- Side member of a small sliding carriage that moves a coil winder's wire clamps 60 mm forward and back.
- It joins two crossbars on its inner face to a wing on its outer face. The wing holds the guide shaft and the clamps.
- Datum: X 0 on the crossbars' end face, Y rearward from the wing's rear face, Z from the guide shaft's axis.
- Crossbars: ends 16 x 16, Y 0 to 16, centred at Z -43 and 49. One M6 screw in the middle of each.
- Wing: 16 deep and 40 high, Y -16 to 0, centred at Z 0. Two M6 screws at Y -8, Z ±12.
- Load: an air cylinder pushes the upper crossbar with 483 N, off centre. If the carriage jams, 370 N of it reach this side, along Y.
- Clean, dry, constant cycling over two shifts.
- Two per machine, 300 a year.

The push arrives at the upper crossbar and is held at the wing, 49 mm lower, so this part works as a short lever in its own plane. A plain plate set edge-on to the push does that best: 12 x 54 x 108 mm, squared from 6061-T6 flat bar, drilled and anodised.

- **Strength.** 370 N x 49 mm on a section of 12 x 54² / 6 = 5,830 mm³ gives about 3 N/mm². Aluminium is ample, and it keeps the moving carriage light.
- **Height.** 108 mm runs from the lower edge of one crossbar to the upper edge of the other, so both ends seat fully.
- **Holes.** Four, 6.6 mm, straight through. The crossbars' screws go in from the outside and the wing's from the inside. Since the crossbars lie behind the wing, each head lands on free plate beside the opposite member.
- **Both sides.** The holes pass right through without counterbores, so the same plate serves left and right.

The model, in CadQuery:

```python
"""Carriage upright."""

import cadquery as cq


def mid(span):
    return (span[0] + span[1]) / 2


def size(span):
    return span[1] - span[0]


def inset(span, by):
    return (span[0] + by, span[1] - by)


CLEARANCE = {3: 3.4, 4: 4.5, 5: 5.5, 6: 6.6, 8: 9, 10: 11}
CHEEK_Y = (256, 338)
UPRIGHT_X, UPRIGHT_Y, UPRIGHT_Z = (254, 266), (300, 354), (689, 797)
WING_Y, WING_Z = (322, CHEEK_Y[1]), (720, 760)
CROSSBAR_Y = (WING_Y[1], UPRIGHT_Y[1])
LOWER_CROSSBAR_Z = (UPRIGHT_Z[0], 705)
CROSSBAR_END_Z = (781, UPRIGHT_Z[1])
WING_SCREWS = [(mid(WING_Y), z) for z in inset(WING_Z, 8)]
CROSSBAR_SCREWS = [(mid(CROSSBAR_Y), mid(zs)) for zs in (LOWER_CROSSBAR_Z, CROSSBAR_END_Z)]

p = (
    cq.Workplane("XY", origin=(UPRIGHT_X[0], UPRIGHT_Y[0], UPRIGHT_Z[0]))
    .box(size(UPRIGHT_X), size(UPRIGHT_Y), size(UPRIGHT_Z), centered=False)
    .copyWorkplane(cq.Workplane("YZ", origin=(UPRIGHT_X[0], 0, 0)))
    .pushPoints(WING_SCREWS + CROSSBAR_SCREWS)
    .circle(CLEARANCE[6] / 2)
    .cutBlind(size(UPRIGHT_X))
)

# A piece drawn from the machine's sizes gets its origin in the middle of its underside.
result = p.translate((-mid(UPRIGHT_X), -mid(UPRIGHT_Y), -UPRIGHT_Z[0]))
```
